This part joins a drone's arm tube to its hinge. The arm flies 5° up and folds down by 90°. Sizes are from the pivot axis and the fork's middle plane.

- Fork cheeks: 32.1 mm apart, with a 0.5 mm friction washer on each side.
- Pivot screws, one from each side: the 6 mm shoulder ends 12.5 mm from the middle plane, followed by 6 mm of M5.
- Stop when spread: a level face 5 mm below the pivot, starting 14.5 mm inboard.
- Stop when folded: an upright face 8 mm inboard, 8.5 to 16 mm below.
- Lock: a screw with a 60° cone through the right cheek, looking outward, 18.5 mm from the pivot, 82.5° above the outward horizontal. Its 5.4 mm pilot reaches 4.5 mm into the sleeve's ear. No play in either position.
- Tube: 25 mm, up to 0.1 over; its axis passes 8 mm above the pivot. It starts 10 mm out, with a 3.1 mm key hole on top 25 mm further.
- A loom with a 16 × 8 mm plug passes through.
- Load: 38 N upward, 346 mm out.
- 240 a year.

The thrust makes 38 N × 0.346 m = 13.1 N m at the pivot, and the lock needs accurate seats. I mill the sleeve from 6061-T6.

Its ears are 31 mm wide, which with two washers fills 32.0 of the 32.1 mm. The 13 mm gap between them passes the loom's plug and leaves ears of 9 mm: 3 mm seat the shoulder and 6 mm take the thread.

The heel's flat reaches 24 mm behind the pivot, so the stop sees about 550 N. The flat sole meets the other stop when folded.

Two conical seats, 8 mm wide, serve the lock. Each lies 0.6° short of the screw, so tightening draws the arm onto its stop.

The tube sits 40 mm deep in a 25.1 mm bore. A slit below and two M3 screws close the bore on it, and a third screw enters the key hole. Inside corners are rounded for the cutter.

The part in CadQuery (millimetres):

```python
"""Arm sleeve. The origin is on the tube's axis, 8 mm above the pivot; x runs out along the tube, which rises 5° in flight."""

import math
import cadquery as cq

SIDES = (-1, 1)
M3_CLEAR = 3.4
DIHEDRAL, FOLD = 5, 90
PIVOT_H = 8
PIVOT_DROP = 8
PIN_D = 6
PIN_THREAD = 5
PIN_SOCKET = 3
LOCK_R, LOCK_ANGLE, LOCK_DRAW = 18.5, 82.5, 0.6  # round the pivot; each seat lies this angle short, so that the cone draws the arm onto its stop
LOCK_HOLE = 6
LOCK_SEAT = 8
LOCK_CONE = 60
FORK_FLOOR = 3
WIRE_BORE = 19
SLOT_R, OUTLINE_R = 6.5, 8.5  # left by the cutters
EAR_W, EAR_GAP, EAR_END, EAR_TOP, HEEL, SOLE_X = 31, 13, 11, 16, (-25, 16.5), (-4, 18.5)  # heel and sole: as they stand in the fork
SLEEVE_D, SLEEVE_END, LUG_W, LUG_DROP, SLIT, SLIT_LEN = 30, 50, 14, 20, 2, 34
PINCH_SCREWS = [(x, -16.5) for x in (27, 43)]
TUBE_D = 25
TUBE_START = 10
TUBE_SEAT = TUBE_D + 0.1  # drawn tube runs up to 0.1 over size
KEY_X = 35
KEY_SEAT = SLEEVE_D / 2 - 0.4


def rod(d, z0, z1, point=(0, 0, 0), way=(0, 0, 1)):
    """A rod whose axis runs that way through the point, from z0 to z1 along it."""
    return cq.Workplane(cq.Plane(point, normal=way)).workplane(offset=z0).circle(d / 2).extrude(z1 - z0)


IN_FORK = cq.Location((0, 0, PIVOT_H)) * cq.Location((0, 0, 0), (0, 1, 0), -DIHEDRAL) * cq.Location((0, 0, PIVOT_DROP))


def from_fork(x, z):
    """The sleeve's own x and z of a point in the fork."""
    return (IN_FORK.inverse * cq.Location((x, 0, z))).toTuple()[0][::2]


def round_pivot(angle):
    """The point in the fork at that angle on the lock's circle."""
    turn = math.radians(angle)
    return LOCK_R * math.cos(turn), PIVOT_H + LOCK_R * math.sin(turn)


LOCK_SEATS = [from_fork(*round_pivot(angle)) for angle in (LOCK_ANGLE - LOCK_DRAW, LOCK_ANGLE + FOLD + LOCK_DRAW)]
CONE_SLOPE = math.tan(math.radians(LOCK_CONE / 2))


def sleeve_side():
    """The ears from the side. Their heel lies on the fork's floor when spread, and their sole on its chin when folded."""
    in_fork = [(-9, HEEL[1]), HEEL, (HEEL[0], FORK_FLOOR), (SOLE_X[0] - 6, FORK_FLOOR), (SOLE_X[0], 0), (SOLE_X[1], 0)]
    instep, top, heel, arch, ball, toe = [from_fork(x, z) for x, z in in_fork]
    crown = (-3, EAR_TOP)
    outline = [instep, top, heel, arch, ball, toe, (toe[0] + 5, -LUG_DROP), (SLEEVE_END, -LUG_DROP), (SLEEVE_END, EAR_TOP), crown]
    side = cq.Sketch().polygon(outline + [instep])
    for corner, radius in ((instep, OUTLINE_R), (arch, OUTLINE_R), (toe, OUTLINE_R), (top, 4), (crown, 4), (ball, 5), (heel, 1)):
        side = side.reset().vertices(cq.selectors.NearestToPointSelector((*corner, 0))).fillet(radius)
    return side.reset()


def sleeve_end():
    plane = cq.Workplane("YZ", origin=(EAR_END, 0, 0))
    lug_h = LUG_DROP + 2
    return (
        plane.circle(SLEEVE_D / 2).extrude(SLEEVE_END)
        .union(cq.Workplane("YZ", origin=(EAR_END, 0, 0)).center(0, -lug_h / 2).rect(LUG_W, lug_h).extrude(SLEEVE_END))
        .edges("|X").filter(lambda e: -SLEEVE_D / 2 < e.Center().z < -1)
        .fillet(5.5)  # left by the cutter
    )


def make_arm_sleeve():
    sleeve = cq.Workplane("XZ").placeSketch(sleeve_side()).extrude(EAR_W / 2, both=True)
    surround = cq.Workplane("YZ", origin=(EAR_END, 0, 0)).rect(60, 60).extrude(SLEEVE_END).cut(sleeve_end())
    sleeve = sleeve.cut(surround)

    gap = (
        cq.Workplane("XY", origin=(TUBE_START - 3 - 30, 0, -LUG_DROP))
        .box(60, EAR_GAP, EAR_TOP + LUG_DROP, centered=(True, True, False))
        .edges("|Z").fillet(SLOT_R - 1)
    )
    sleeve = sleeve.cut(gap)

    along = (1, 0, 0)
    sleeve = (
        sleeve
        .cut(rod(TUBE_SEAT, TUBE_START, SLEEVE_END, way=along))
        .cut(rod(WIRE_BORE, TUBE_START - 5, TUBE_START, way=along))
        .cut(cq.Solid.makeCone(TUBE_SEAT / 2, TUBE_SEAT / 2 + 0.5, 0.5, cq.Vector(SLEEVE_END - 0.5, 0, 0), cq.Vector(*along)))
    )

    for s in SIDES:
        pivot, way = (0, 0, -PIVOT_DROP), (0, s, 0)
        sleeve = (
            sleeve
            .cut(rod(PIN_THREAD, 0, EAR_W / 2, pivot, way))
            .cut(rod(PIN_D, EAR_W / 2 - PIN_SOCKET, EAR_W / 2, pivot, way))
        )

    cone_h = LOCK_SEAT / 2 / CONE_SLOPE
    for x, z in LOCK_SEATS:
        sleeve = (
            sleeve
            .cut(rod(LOCK_HOLE, -EAR_W / 2, EAR_W / 2, (x, 0, z), (0, -1, 0)))
            .cut(cq.Solid.makeCone(0, LOCK_SEAT / 2, cone_h, cq.Vector(x, cone_h - EAR_W / 2, z), cq.Vector(0, -1, 0)))
        )

    sleeve = (
        sleeve
        .cut(rod(3, 0, KEY_SEAT, (KEY_X, 0, 0)))
        .cut(rod(8, KEY_SEAT, EAR_TOP, (KEY_X, 0, 0)))
    )

    for x, z in PINCH_SCREWS:
        point, way = (x, 0, z), (0, 1, 0)
        sleeve = (
            sleeve
            .cut(rod(3, -EAR_W / 2, 0, point, way))
            .cut(rod(M3_CLEAR, 0, LUG_W / 2, point, way))
            .cut(rod(6, LUG_W / 2 - 1, EAR_W / 2, point, way))
        )

    slit = cq.Workplane("XY", origin=(SLEEVE_END, 0, -LUG_DROP)).slot2D(2 * SLIT_LEN, SLIT).extrude(10)
    return sleeve.cut(slit)


result = make_arm_sleeve()
```
